Two cantilevered rails carry the thrust of a wheel jack, and this part joins them to the machine's end block through a 4 mm sheet wall. Take as datum the centre of its face on that wall. The block has four M6 threads at 13 mm to each side and 13 mm above and below. The rails are 10 mm thick and 40 mm high, centred 42 mm to each side, and each has three M5 threads in its end at heights of -12, 0 and 12 mm. At 230 mm from the wall the jack pushes the rails up with 820 N and away from the wall with 640 N. A weld bead runs along the wall just above the part. It is used outdoors, one a year.

The upward push tries to open the joint at the bottom, about the top edge. Sharing the moment by distance from that edge, the lowest M5 screws see about 2 kN. On the wall side the chamfer brings the edge down to 17.5 mm above the centre, so the lower M6 screws see 3.2 kN. Both are well within stainless screws.

The plate itself is more critical, because the two screw groups lie 29 mm apart sideways. Each rail pulls with about 3.9 kN. Over the 26.8 mm of height left beside the M6 holes, a 12 mm plate sees 3,900 x 29 / 643 = 176 MPa. At 8 mm it would be near 400 MPa and yield, so I saw a 100 mm length from 40 x 12 mm 6061 bar and drill it.

The M5 screws enter from the wall side. Their heads sink into counterbores 5.5 mm deep, so the back lies flat and clamps the sheet wall against the block. A 2.5 mm chamfer along the top rear edge clears the weld.

The part in build123d (millimetres):

```python
"""Jack root. It takes the wheel's moment from the jack rails to the end block, and clamps the hood's end wall. Its chamfer clears the weld."""

from dataclasses import dataclass
from build123d import *

X = Vector(1, 0, 0)
SIDES = (-1, 1)
CLEARANCE = {2: 2.4, 3: 3.4, 4: 4.5, 5: 5.5, 6: 6.6, 10: 10.5, 14: 14.5}
HEAD_SEAT = {4: (8, 4.5), 5: (10, 5.5), 6: (11, 6.5)}  # counterbores for ISO 4762 heads
SUNK_HEAD = 2.24  # ISO 10642 head, in diameters
DRILL_POINT = 0.3  # height of a 118 degree point, in diameters


@dataclass(frozen=True)
class Bore:
    """A hole that starts at a face and runs along a direction. kind: drilled, flat (bottom), reamed or tapped."""
    kind: str
    at: Vector
    along: Vector
    d: float
    depth: float
    through: bool = False
    pitch: float = 0
    sink: float = 0
    seat: tuple = ()
    flat_end: bool = False

    @property
    def core(self):
        return round((self.d - self.pitch) * 20) / 20

    @property
    def drill_depth(self):
        if self.through or self.kind in ("drilled", "flat"):
            return self.depth
        return self.depth + (2 * self.pitch if self.pitch else 0 if self.flat_end else 1)


def drilled(at, along, d, depth, through=True, **more):
    return Bore("drilled", Vector(at), along, d, depth, through, **more)


def clear(at, along, m, depth, head=None):
    """Clearance for a screw of size m; head: "cap" is counterbored, "sunk" countersunk."""
    return drilled(at, along, CLEARANCE[m], depth, seat=HEAD_SEAT[m] if head == "cap" else (), sink=SUNK_HEAD * m if head == "sunk" else 0)


def bore(holes, above=0.0):
    """Cuts the holes out of the part that is being built."""
    tools = []
    for h in holes:
        side = [(h.d, 0)]
        if h.seat:
            side = [(h.seat[0], 0), h.seat, (h.d, h.seat[1])]
        elif h.sink:
            side = [(h.sink, 0), (h.d, (h.sink - h.d) / 2)]
        side.append((h.d, h.depth))
        if h.pitch and not h.through:
            side.append((h.core, h.depth))
        last = side[-1][0]
        if h.drill_depth > h.depth:
            side.append((last, h.drill_depth))
        tip = h.drill_depth + (0 if h.through or h.flat_end else DRILL_POINT * last)
        mouth = [(0, -above), (side[0][0], -above)] if above else [(0, 0)]
        half = Face(Wire.make_polygon([(d / 2, 0, z) for d, z in mouth + side + [(0, tip)]]))
        tools.append(Plane(h.at, z_dir=h.along) * Solid.revolve(half, 360, Axis.Z))
    add(tools, mode=Mode.SUBTRACT)


def slab(x, y, z, mode=Mode.ADD):
    """A block between two values on each axis."""
    with Locations((sum(x) / 2, sum(y) / 2, sum(z) / 2)):
        Box(abs(x[1] - x[0]), abs(y[1] - y[0]), abs(z[1] - z[0]), mode=mode)


HOOD_SCREWS = [(y, z) for y in (-13, 13) for z in (-13, 13)]
JACK_RAIL_Y = 37
JACK_RAIL_T = 10
WELD_ROOM = 2.5
JACK_RAIL_H = 40
JACK_ROOT_T = 12
JACK_ROOT_W = 100
JACK_ROOT_SCREW_Z = (-12, 0, 12)
JACK_ROOT_HOLES = [*[clear((JACK_ROOT_T, y, z), -X, 6, JACK_ROOT_T) for y, z in HOOD_SCREWS],
                   *[clear((0, s * (JACK_RAIL_Y + JACK_RAIL_T / 2), z), X, 5, JACK_ROOT_T, "cap") for s in SIDES for z in JACK_ROOT_SCREW_Z]]

with BuildPart() as part:
    slab((0, JACK_ROOT_T), (-JACK_ROOT_W / 2, JACK_ROOT_W / 2), (-JACK_RAIL_H / 2, JACK_RAIL_H / 2))
    chamfer(part.edges().filter_by(Axis.Y).group_by(Axis.Z)[-1].sort_by(Axis.X)[0], WELD_ROOM)
    bore(JACK_ROOT_HOLES)

result = part.part
```
